A robot's gripper rolls about its own axis by walking a motor's pinion round a fixed gear. The gear also clamps the roll bearing. Five a year.

Datum: the end face of the bearing's inner ring, z forward along the roll axis.
- Inner ring: bore 30 mm; the outer ring starts at a radius of 16.9. A hub fills the bore up to z = -1.5.
- Parts that turn with the gripper reach z = 2 outside a radius of 19.2 mm.
- Pinion: 19 teeth, module 0.7, 20 degrees, 26.6 mm from the axis, meshing from z = 2.5 to 6.5.
- Four M3 screws on a 19.5 mm circle at 45 degrees pull the gear toward the hub. Their heads may not stand above z = 6.5.
- A slip ring capsule, 12.5 mm across, sits on the axis up to z = 6.5 and is bonded in.
- Torque: 3 N m at peak, in either direction.

The pinion and the centre distance call for 57 teeth of module 0.7, a ratio of 3 to 1. At 3 N m the tooth force is 3 / 0.01995 = 150 N. On a 4 mm face that bends a tooth at about 150 / (4 x 0.7 x 0.42) = 128 MPa, which 42CrMo4 bears without hardening. The blank is turned and the teeth are hobbed, with 0.06 mm taken off for backlash.

The teeth begin at z = 2.5, half a millimetre above the turning parts. Below them a collar of 16.5 mm radius presses on the inner ring only. A spigot 1.3 mm long centres the gear in the ring's bore and stops 0.2 mm short of the hub, so that the screws clamp the ring and not the hub.

The 12.56 mm bore leaves a glue gap round the capsule. The screw heads are sunk 3.2 mm; the wall between them and the bore is only 0.47 mm there, but it carries nothing.

CAD program (build123d, mm):

```python
"""Roll gear, with z from the wrist's axis: the end face of the bearing's inner ring lies at z = 28."""

import math
from typing import NamedTuple
from build123d import *

SHELL_END = 77
HAND_BEARING_Z = 23
HAND_CIRCLE = 19.5
HAND_FLOOR = 30
SLIP_RING = (12.5, 13.5)
ROLL_MODULE = 0.7
ROLL_TEETH = 57
ROLL_GEAR_Z = HAND_FLOOR + 0.5
ROLL_GEAR_W = 4
HAND_BEARING = (30, 41, 5)
JOURNAL_PRESS = 0.008
GLUE_GAP = 0.06
Z = Vector(0, 0, 1)
PITCH = {2: 0.4, 2.5: 0.45, 3: 0.5, 4: 0.7, 5: 0.8, 6: 1, 8: 1.25}
CLEARANCE = {2: 2.4, 2.5: 2.9, 3: 3.4, 4: 4.5, 5: 5.5, 6: 6.6, 8: 8.4}
CAP_HEAD = {2: 3.8, 2.5: 4.5, 3: 5.5, 4: 7, 5: 8.5, 6: 10}
CUT = Mode.SUBTRACT


class Holes(NamedTuple):
    """Like holes that open toward out. kind: drill, tap, ream, bore (a bearing's or pilot's seat) or recess."""
    kind: str
    d: float
    out: Vector
    at: list
    depth: float
    blind: bool = False
    sink: float = 0  # countersink or lead-in, across
    head: tuple = (0, 0)  # counterbore, across and deep
    rise: float = 0  # metal that stands above the mouth


def sin(degrees):
    return math.sin(math.radians(degrees))


def cos(degrees):
    return math.cos(math.radians(degrees))


def tan(degrees):
    return math.tan(math.radians(degrees))


def polar(radius, angle):
    return radius * cos(angle), radius * sin(angle)


def circle_of(d, angles, z=0):
    return [(*polar(d / 2, a), z) for a in angles]


def around(count, start=0):
    return [start + 360 * k / count for k in range(count)]


def clear(d, out, at, depth, sunk=0, rise=0):
    return Holes("drill", CLEARANCE[d], out, at, depth, head=(CAP_HEAD[d] + 0.5, sunk) if sunk else (0, 0), rise=rise)


def pilot_depth(holes):
    """How deep the drill's full diameter goes."""
    return holes.depth + {"tap": 1.6 * PITCH.get(holes.d, 0), "ream": 0.6}.get(holes.kind, 0) * holes.blind


def pilot_d(holes):
    return holes.d - {"tap": PITCH.get(holes.d, 0), "ream": 0.2}.get(holes.kind, 0)


def section(points):
    """A half section in the XZ plane from (radius, z) corners; a third number chamfers that corner."""
    path = []
    for before, (r, z, *edge), after in zip([points[-1], *points], points, [*points[1:], points[0]]):
        here = Vector(r, 0, z)
        path += [here + (Vector(p[0], 0, p[1]) - here).normalized() * edge[0] for p in (before, after)] if edge else [here]
    return Face(Wire.make_polygon(path))


def drill(*patterns):
    """Cuts hole patterns from the part that is being built."""
    for holes in patterns:
        r, (head, sunk), top = holes.d / 2, holes.head, holes.rise
        mouth = [(head / 2, top), (head / 2, -sunk), (r, -sunk)] if head else [(r, top)]
        if holes.sink:
            mouth = [(holes.sink / 2, 0), (r, r - holes.sink / 2)]
        end = [(r, -holes.depth), (0, -holes.depth)]
        if holes.blind and holes.kind in ("tap", "ream", "drill"):
            core, deep = pilot_d(holes) / 2, pilot_depth(holes)
            end = [*dict.fromkeys([(r, -holes.depth), (core, -holes.depth), (core, -deep)]), (0, -deep - core / tan(59))]
        cutter = Solid.revolve(section([(0, top), *mouth, *end]), 360, Axis.Z)
        with Locations(*[Plane(origin=p, z_dir=holes.out).location for p in holes.at]):
            add(cutter, mode=CUT)


def at_z(points, z):
    return [(x, y, z) for x, y, *_ in points]


def gear_outline(module, teeth, backlash, shift=0, rim=None):
    """Involute teeth of 20 degrees, the first one on +X; shift moves the cutter outward, in a blank of radius rim."""
    pitch = module * teeth / 2
    base, root, tip = pitch * cos(20), pitch - 1.25 * module + shift, rim or pitch + module
    unrolled = lambda r: math.degrees(math.sqrt((r / base) ** 2 - 1) - math.acos(base / r))
    half = lambda r: 90 / teeth + math.degrees((shift * tan(20) - backlash / 2) / pitch) + unrolled(pitch) - unrolled(max(r, base))
    start = root if rim else max(base, root)
    edges = []
    for a in around(teeth):
        for side in (-1, 1):
            edges.append(Edge.make_three_point_arc(*[polar(r, a + side * half(r)) for r in (start, (2 * start + tip) / 3, tip)]))
            if root < start:
                edges.append(Edge.make_line(*[polar(r, a + side * half(r)) for r in (root, base)]))
        edges.append(Edge.make_three_point_arc(*[polar(tip, a + k * half(tip)) for k in (-1, 0, 1)]))
        edges.append(Edge.make_three_point_arc(*[polar(root, a + 180 / teeth + k * (180 / teeth - half(root))) for k in (-1, 0, 1)]))
    outline = Face(Wire(edges))
    return outline if outline.normal_at().Z > 0 else -outline


HAND_SCREWS = circle_of(HAND_CIRCLE, around(4, 45))
HAND_BEARING_END = HAND_BEARING_Z + HAND_BEARING[2]
HAND_HUB_R, HAND_HUB_END, CAPSULE_R = (HAND_BEARING[0] + JOURNAL_PRESS) / 2, HAND_BEARING_END - 1.5, (SLIP_RING[0] + GLUE_GAP) / 2
ROLL_GEAR_END = ROLL_GEAR_Z + ROLL_GEAR_W
ROLL_GEAR_PROFILE = [(CAPSULE_R, HAND_HUB_END + 0.2), (HAND_HUB_R - 0.01, HAND_HUB_END + 0.2, 0.3), (HAND_HUB_R - 0.01, HAND_BEARING_END), (HAND_HUB_R + 1.5, HAND_BEARING_END), (HAND_HUB_R + 1.5, ROLL_GEAR_Z),
                     (ROLL_MODULE * (ROLL_TEETH + 2) / 2, ROLL_GEAR_Z), (ROLL_MODULE * (ROLL_TEETH + 2) / 2, ROLL_GEAR_END), (CAPSULE_R, ROLL_GEAR_END)]
ROLL_GEAR_HOLES = clear(3, Z, at_z(HAND_SCREWS, ROLL_GEAR_END), ROLL_GEAR_END - HAND_HUB_END, sunk=3.2)
BACKLASH = 0.06


def toothed(profile, module, teeth, *patterns):
    with BuildPart() as gear:
        revolve(section(profile), Axis.Z)
        extrude(gear_outline(module, teeth, BACKLASH), 2 * SHELL_END, both=True, mode=Mode.INTERSECT)
        drill(*patterns)
    return gear.part


result = toothed(ROLL_GEAR_PROFILE, ROLL_MODULE, ROLL_TEETH, ROLL_GEAR_HOLES)
```
